The motor of a belt drive has to shift sideways to tension its belt. This plate carries it against the wall of the belt case.

The datum is the motor shaft. The motor has a 42 mm square face, a 22 mm pilot 2 mm high, and four M3 threads, 5 deep, at ±15.5, ±15.5. M3 x 8 countersunk screws are in stock. The case wall is 4 mm thick and has slots for four M3 x 8 screws with 0.5 mm washers at ±26 along the belt and ±5.5 across it. These screws come from the far side. The plate slides 1 mm each way on the wall, so nothing may stand proud.

The housing leaves 33 mm from the shaft on its tighter side along the belt, and 22 mm across. The belt pulls with about 40 N, and the motor holds up to 0.55 N·m. Dry, enclosed; 1,200 plates a year.

The slot screws reach 8 − 4 − 0.5 = 3.5 mm into the plate, so it has to hold a short M3 thread. Steel does that better than aluminium. The plate is 4 mm DC01, laser cut, then drilled, countersunk and tapped in a jig and zinc plated.

The outline is the motor's 42 mm square with two ears, 60 mm across and 20 mm high. The ears hold the slot screws with 2.5 mm of metal outside the threads. Shifted by 1 mm, they reach 31 mm from the shaft and stay inside the housing.

The 22.2 mm hole centres the motor on its pilot. Countersinks bring the motor screws flush, so the plate slides flat on the wall. These screws enter the motor by 4 mm of its 5 mm thread.

CAD program (CadQuery, mm):

```python
"""Motor plate."""

import cadquery as cq

CLEARANCE = {2.5: 2.7, 3: 3.4, 4: 4.5, 5: 5.5, 8: 9}
MOTOR_W = 42
MOTOR_PILOT_D = 22
MOTOR_SCREWS = [(y, z) for y in (-15.5, 15.5) for z in (-15.5, 15.5)]
MOUNT_T = 4
MOUNT_W = 60
MOUNT_EAR_H = 20
MOUNT_SCREWS = [(y, z) for y in (-26, 26) for z in (-5.5, 5.5)]
COUNTERSINK_D = 6.72  # ISO 10642 M3

plate = (
    cq.Workplane("XY")
    .rect(MOTOR_W, MOTOR_W)
    .extrude(MOUNT_T)
    .union(cq.Workplane("XY").rect(MOUNT_W, MOUNT_EAR_H).extrude(MOUNT_T))
    .edges("|Z")
    .fillet(2)
    .faces(">Z")
    .workplane(origin=(0, 0, MOUNT_T))
    .tag("top")
    .hole(MOTOR_PILOT_D + 0.2)
    .workplaneFromTagged("top")
    .pushPoints(MOTOR_SCREWS)
    .cskHole(CLEARANCE[3], COUNTERSINK_D, 90)
    .workplaneFromTagged("top")
    .pushPoints(MOUNT_SCREWS)
    .hole(3)
)

result = plate
```
